- Carries a cleaning cloth under a turning disc. The owner takes it off and puts it on by hand, without tools or aiming.
- Datum: disc axis, glass z = 0, mm.
- Disc: rim radius 54.95, upper edge at z 11.5. Its foot, radius 52.6 to 54.5, must rest at z 5.8.
- The disc's rim has 60 gaps, open downward, reaching in to radius 53.9. Each is 5.4 wide at its mouth, narrows to 3.0 at 1.2 above the foot, and ends 3.8 above it.
- Cloth: its elastic hem closes over an edge 130 across and 8 high. The cloth needs 4 under the ring.
- Torque 1 N m running, 2 N m peak, both ways.
- Pull to remove: about 20 N.
- Water, cleaning agent, frequent snapping; 60,000 a year.

Frequent snapping in water suits polypropylene, which bends many times without cracking. The ring is moulded, 130 mm across, with a base 1.8 mm thick whose ledge carries the disc's foot.

Pointed teeth answer "without aiming": whatever the angle, their slopes turn the ring until they drop into the disc's gaps. There are 54, as six places are left free for catches. Together they carry 2 N m / 0.055 m = 36 N, which is little.

Each catch sits on an arm 5 mm wide, freed by a slot on either side over 8.1 mm of height. It reaches 0.45 mm over the disc's rim. At roughly 10 N/mm, six arms press with 27 N, and their 50° faces turn that into some 23 N of pull before friction; peeling from one side takes less. This is to be tested.

The space behind the arms is open. A mould sleeve leaves it first, and the arms can then spring outward off the core.

The part in CadQuery (millimetres):

```python
"""Pad ring."""

import math
import cadquery as cq

DRAFT = 1
DISC_R, DISC_RIM_Z, RING_R, RING_Z, RING_TOP_Z, RING_WALL = 55, 11.5, 65, 4, 12, 1.8
LUGS, LUG_R, LUG_W, LUG_RAMP, LUG_FLANK = 60, 54.05, 2.7, 1.2, 1.2  # pointed teeth on ring and disc turn the ring home from any angle
CATCHES, CATCH_W, CATCH_SLOT, CATCH_DEEP, CATCH_FACE = 6, 5, 1.2, 0.55, 50  # each on a free arm of 10 N/mm: the ring peels off with about 20 N


def turned(profile, angle=360):
    """A profile of (radius, z), revolved about the upright through the origin."""
    return cq.Workplane("XZ").polyline(profile).close().revolve(angle, (0, 0, 0), (0, 1, 0))


def rib(x0, x1, y0, y1, root, tip, draft=DRAFT):
    """A drafted block, of the given size at its tip."""
    g = abs(tip - root) * math.tan(math.radians(draft))
    return (
        cq.Workplane("XY", origin=((x0 + x1) / 2, (y0 + y1) / 2, root))
        .rect(x1 - x0 + 2 * g, y1 - y0 + 2 * g)
        .workplane(offset=tip - root)
        .rect(x1 - x0, y1 - y0)
        .loft(ruled=True)
    )


def lug(outline, reach):
    """A tooth or its gap on +x: half its outline as (y, height over the ring's ledge), between two radii."""
    corners = [*outline, *[(-y, z) for y, z in outline[::-1]]]
    slope = math.tan(math.radians(DRAFT))
    sides = [
        cq.Wire.makePolygon([cq.Vector(x + z * slope, y, RING_Z + RING_WALL + z) for y, z in corners], close=True)
        for x in reach
    ]
    return cq.Solid.makeLoft(sides, True)


ledge, lip, tip = RING_Z + RING_WALL, DISC_RIM_Z + 2.4, DISC_R + 0.05 - CATCH_DEEP
land, arc = DISC_RIM_Z - 0.15 + CATCH_DEEP * math.tan(math.radians(CATCH_FACE)), math.degrees((CATCH_W + CATCH_SLOT) / DISC_R)
tooth = lug([(LUG_W / 2 + 0.03, 0), (LUG_W / 2, LUG_RAMP + LUG_FLANK), (0.15, 2 * LUG_RAMP + LUG_FLANK)], (LUG_R, DISC_R + 0.5))

ring = turned([
    (DISC_R - 2.5, RING_Z), (RING_R - 1, RING_Z), (RING_R, RING_Z + 1), (RING_R - 0.15, RING_TOP_Z),
    (RING_R - 1.7, RING_TOP_Z), (RING_R - 1.85, ledge), (DISC_R + 1.25, ledge), (DISC_R + 1.15, lip),
    (DISC_R + 0.35, lip), (DISC_R + 0.06, lip - 0.6), (DISC_R - 0.03, ledge), (DISC_R - 2.5, ledge),
])

teeth = [
    tooth.rotate(cq.Vector(0, 0, 0), cq.Vector(0, 0, 1), k * 360 / LUGS)
    for k in range(LUGS) if k % (LUGS // CATCHES)
]
ring = ring.union(cq.Workplane("XY").newObject(teeth))  # they take the torque

catch = turned([
    (DISC_R + 0.35, lip), (tip, land + 0.3), (tip, land), (DISC_R + 0.05, DISC_RIM_Z - 0.15),
    (DISC_R + 0.6, DISC_RIM_Z - 0.15), (DISC_R + 0.6, lip),
], arc)
for k in range(CATCHES):
    ring = ring.union(catch.rotate((0, 0, 0), (0, 0, 1), k * 360 / CATCHES - arc / 2))
    for y in (-CATCH_W / 2 - CATCH_SLOT, CATCH_W / 2):
        slot = rib(DISC_R - 1.5, DISC_R + 2, y, y + CATCH_SLOT, lip, ledge)
        ring = ring.cut(slot.rotate((0, 0, 0), (0, 0, 1), k * 360 / CATCHES))

result = ring
```
